- Joins a landing leg to the skid tube that it stands on.
- Datum: the skid's axis where the leg's axis crosses it.
- Skid: tube, 10 mm outside, running straight through.
- Leg: tube, 14 mm outside, leaning 8° from square along the skid. Its end is 8 mm from the datum.
- The leg also leans 9.5° sideways, to the left or right depending on the side of the aircraft. One part should serve all four corners.
- Ground is 10 mm below the skid's axis.
- Load: 400 N from skid to leg on landing. The skid must neither turn nor slide.
- Wet grass, sand. Two hundred a year.

The sideways lean needs no feature of its own: the tee is simply turned about the round skid before it is fixed. Only the 8° lean along the skid is cut into it, and turning the part end for end suits it to front and rear.

The skid passes through a barrel 18 mm across and 32 mm long, which stays 1 mm off the ground. The leg stands in a 17.6 mm stem, 24 mm deep. Both bores are 0.2 mm over the tubes, so that adhesive fills a 0.1 mm gap. At least 1.8 mm of metal stays between the leg's end and the skid's bore. A 2.5 mm cross hole takes a spring pin through barrel and skid, so that the skid stays put if the bond fails.

It is milled from 6061-T6. A printed plastic stem with a 1.7 mm wall would be a poor match for landing shocks.

The model, in FreeCAD:

```python
"""Tee."""

import FreeCAD as App
import Part
from FreeCAD import Vector

SKID_D = 10
TEE_D = 18
TEE_L = 32
TEE_STEM_D = 17.6
TEE_H = 32
TEE_FLOOR = 8
TEE_PIN = 2.5
LEG_D = 14
LEG_LEAN = 8
GLUE_PLAY = 0.2

ORIGIN = Vector(0, 0, 0)
Y_AXIS = Vector(0, 1, 0)

bore_r = (LEG_D + GLUE_PLAY) / 2

tee = Part.makeCylinder(TEE_D / 2, TEE_L, Vector(0, 0, -TEE_L / 2)).rotated(ORIGIN, Y_AXIS, 90)
stem = Part.makeCylinder(TEE_STEM_D / 2, TEE_H).rotated(ORIGIN, Y_AXIS, LEG_LEAN)
tee = tee.fuse(stem).removeSplitter()

leg = Part.makeCylinder(bore_r, TEE_H, Vector(0, 0, TEE_FLOOR))
tee = tee.cut(leg.rotated(ORIGIN, Y_AXIS, LEG_LEAN))

# The lead-in is centred on the stem's end
lead_in = Part.makeCone(bore_r, bore_r + 0.8, 0.8, Vector(0, 0, TEE_H - 0.4))
tee = tee.cut(lead_in.rotated(ORIGIN, Y_AXIS, LEG_LEAN))

skid = Part.makeCylinder((SKID_D + GLUE_PLAY) / 2, TEE_L, Vector(0, 0, -TEE_L / 2))
tee = tee.cut(skid.rotated(ORIGIN, Y_AXIS, 90))

pin = Part.makeCylinder(TEE_PIN / 2, 2 * TEE_D, Vector(0, -TEE_D, 0), Y_AXIS)
tee = tee.cut(pin)

result = tee.removeSplitter()
Part.show(result)
```
